The suction head of a bag gripper rocks on two pivot screws to follow sloping bags. Each screw passes through a fixed hanger into an ear that stands on the head. Origin: pivot axis, midway between the hangers; x along the axis, z up, mm.

- Hanger: 20 thick, inner face at x 43.
- Pivot: shoulder screw, shoulder 16 × 25, thread M12 × 18. Allow 0.5 play under its head and 0.5 between hanger and ear.
- The head's lid lies at z −24, with two 9 mm holes at x 32.5, y ±16 for M8 screws from below, which reach 15 above the lid.
- A flat plate lies above at z 24. The head rocks 7.8° each way.
- Load: 2 kN on one ear, in any direction across the pivot.
- Dust and constant small movement. 400 a year.

The load must go through the screw's shoulder, not its thread. The 25 mm shoulder fills the 20 mm hanger and 1 mm of play, which leaves 4 mm. The ear therefore has a 16 mm seat, 4 mm deep, ahead of a through thread M12. Under 2 kN the seat bears 2000 / (16 × 4) = 31 MPa on average, easy for S355. In aluminium the M12 thread would wear sooner under rocking loads.

The block is 20 × 50 × 40 mm, milled from bright flat bar. Its 20 mm thickness puts the outer face at x 42.5, with the play asked for. Two M8 threads, 20 mm deep, enter from the lid's side and pass either side of the pivot hole.

The ear rises only 16 mm above the pivot. At full tilt its corner reaches 19 mm, so it clears the plate above by nearly 5 mm.

The model, in FreeCAD:

```python
"""Ear, drawn upside down: z points toward the lid, whose face is at z = 24 here.

The origin is on the pivot axis, in the middle of the ear's thickness (x 32.5 in the brief); x points toward the hanger.
"""

import FreeCAD as App
import Part
from FreeCAD import Vector

LUG_T = 20
LUG_W = 50
LUG_H = 40
LUG_PIVOT = 24
PIVOT_PLAY = 0.5
SHOULDER_D = 16
SHOULDER_L = 25

LUG_HOLES = [Part.makeCylinder(8 / 2, 20, Vector(0, y, LUG_PIVOT), Vector(0, 0, -1)) for y in (-16, 16)]
EAR_EYE = Part.makeCylinder(12 / 2, LUG_T + 2, Vector(LUG_T / 2 + 1, 0, 0), Vector(-1, 0, 0))
EAR_SEAT = Part.makeCylinder(SHOULDER_D / 2, SHOULDER_L - LUG_T - 2 * PIVOT_PLAY, Vector(LUG_T / 2, 0, 0), Vector(-1, 0, 0))  # the screw's shoulder, not its thread, takes the shear


def lug(*eye):
    part = Part.makeBox(LUG_T, LUG_W, LUG_H, Vector(-LUG_T / 2, -LUG_W / 2, LUG_PIVOT - LUG_H))
    for hole in [*LUG_HOLES, *eye]:
        part = part.cut(hole)
    return part.removeSplitter()


result = lug(EAR_EYE, EAR_SEAT)
Part.show(result)
```
